Behind the window of a robot's searchlight, this part clamps the glass, holds the light source and sheds about 6 W into the still air of a sealed barrel; 50 are needed a year. Measured from the bezel's back face on the optical axis, the glass is 116 mm across and lies 0.8 mm deep in the bezel under a 1 mm gasket with a 106 mm clear aperture, four M3 threads sit on a 127 mm circle at 45° to the vertical, and a lead comes through 63.5 mm below the axis. The light source is a 102 mm board on a 0.5 mm heat pad, with three M3 screws on an 86 mm circle, one of them straight above the axis, its own lead 44 mm below the axis and a 104 mm reflector in front, 29.1 mm deep in all; the barrel leaves 85 mm of depth, and a diameter of 136 mm at its mouth and 130 mm at the bottom.

Clamp, lamp seat and heat sink lie on one axis, so one turned piece of 6061-T6 does all three and the heat crosses no further joint. It is anodised.

A flange 134 mm across and 3 mm thick presses the gasket evenly and passes the barrel's bore. Behind it the cup is 106 mm inside, like the aperture, and 31 mm deep, which leaves about 2 mm in front of the reflector. Its wall is 3 mm. The floor is 6 mm thick, to spread the heat and to give the three M3 threads their length.

On the back, a 48 mm stem carries four fins, 72 mm across and 3 mm thick with 3 mm gaps. They double the outer surface to about 0.044 m². At 8 W/m²K, 6 W then warm the cup by 17 K over the barrel's air; air moves poorly in such narrow gaps, so the true figure lies between that and the 34 K of a plain cup, and is to be tested. The whole is 61 mm deep.

The model, in build123d:

```python
"""Lamp cup."""

import math
from functools import cache
from build123d import *

CLEAR = {3: 3.4, 4: 4.5, 5: 5.5, 6: 6.6, 8: 9}  # ISO 273, medium
LEAD_IN = 0.5
APERTURE_D = 106
RETAINER_PCD = 127
RETAINER_D = 134
RETAINER_T = 3
LEAD_AT, LEAD_D = (0, -RETAINER_PCD / 2), 3.5
FUNNEL_D = 112
CUP_DEPTH, CUP_FLOOR, FIN_D, FIN_ROOT_D, FIN_PITCH, FINS = 31, 6, 72, 48, 6, 4
LAMP_BOARD_PCD = 86
LAMP_LEAD_AT = (0, -44)


def polar(radius, angle):
    return radius * math.cos(math.radians(angle)), radius * math.sin(math.radians(angle))


def circle_of(pcd, count, start=0):
    return [polar(pcd / 2, start + 360 * k / count) for k in range(count)]


def outline(points):
    """A polygon; a corner with a third number is rounded by it."""
    with BuildSketch() as sketch:
        Polygon(*[p[:2] for p in points], align=None)
        for x, y, radius in (p for p in points if len(p) == 3):
            fillet(sketch.vertices().sort_by_distance((x, y, 0))[0], radius)
    return sketch.sketch


def broken(profile):
    """A half section (radius, z); a corner with a third number is chamfered by it."""
    points = []
    for before, point, after in zip([profile[-1], *profile], profile, [*profile[1:], profile[0]]):
        for other in (before, after) if len(point) == 3 else ():
            share = point[2] / math.dist(point[:2], other[:2])
            points.append((point[0] + (other[0] - point[0]) * share, point[1] + (other[1] - point[1]) * share))
        if len(point) == 2:
            points.append(point)
    return points


def turned(profile, mode=Mode.ADD):
    revolve(Plane.XZ * outline(broken(profile)), Axis.Z, mode=mode)


def pad(sketch, start, end, plane=Plane.XY, mode=Mode.ADD):
    extrude(plane.offset(start) * sketch, end - start, dir=plane.z_dir, mode=mode)


def pocket(sketch, start, end, plane=Plane.XY):
    pad(sketch, start, end, plane, Mode.SUBTRACT)


def discs(spots, diameter):
    with BuildSketch() as sketch:
        with Locations(*spots):
            Circle(diameter / 2)
    return sketch.sketch


def holes(spots, diameter, start, end, plane=Plane.XY):
    pocket(discs(spots, diameter), start, end, plane)


RETAINER_SCREWS = circle_of(RETAINER_PCD, 4, 45)
CUP_BACK = -CUP_DEPTH - CUP_FLOOR
FIN_GROOVES = [(CUP_BACK - k * FIN_PITCH - FIN_PITCH / 2, CUP_BACK - k * FIN_PITCH) for k in range(FINS)]
LAMP_CUP = [(0, -CUP_DEPTH), (0, CUP_BACK - FINS * FIN_PITCH), (FIN_D / 2, CUP_BACK - FINS * FIN_PITCH, LEAD_IN),
            *[p for low, high in FIN_GROOVES[::-1] for p in ((FIN_D / 2, low), (FIN_ROOT_D / 2, low), (FIN_ROOT_D / 2, high), (FIN_D / 2, high))][:-1],
            (FUNNEL_D / 2, CUP_BACK, 1), (FUNNEL_D / 2, -RETAINER_T), (RETAINER_D / 2, -RETAINER_T, LEAD_IN), (RETAINER_D / 2, 0), (APERTURE_D / 2, 0, LEAD_IN), (APERTURE_D / 2, -CUP_DEPTH)]


def retainer_holes():
    holes(RETAINER_SCREWS, CLEAR[3], -RETAINER_T, 0)
    holes([LEAD_AT], LEAD_D, -RETAINER_T, 0)


LAMP_SCREWS = circle_of(LAMP_BOARD_PCD, 3, 90)


@cache
def make_lamp_cup():
    """It clamps the window and is the searchlight's heat sink."""
    with BuildPart() as cup:
        turned(LAMP_CUP)
        retainer_holes()
        holes(LAMP_SCREWS, 3, CUP_BACK, -CUP_DEPTH)
        holes([LAMP_LEAD_AT], LEAD_D, CUP_BACK, -CUP_DEPTH)
    return cup.part


result = make_lamp_cup()
```
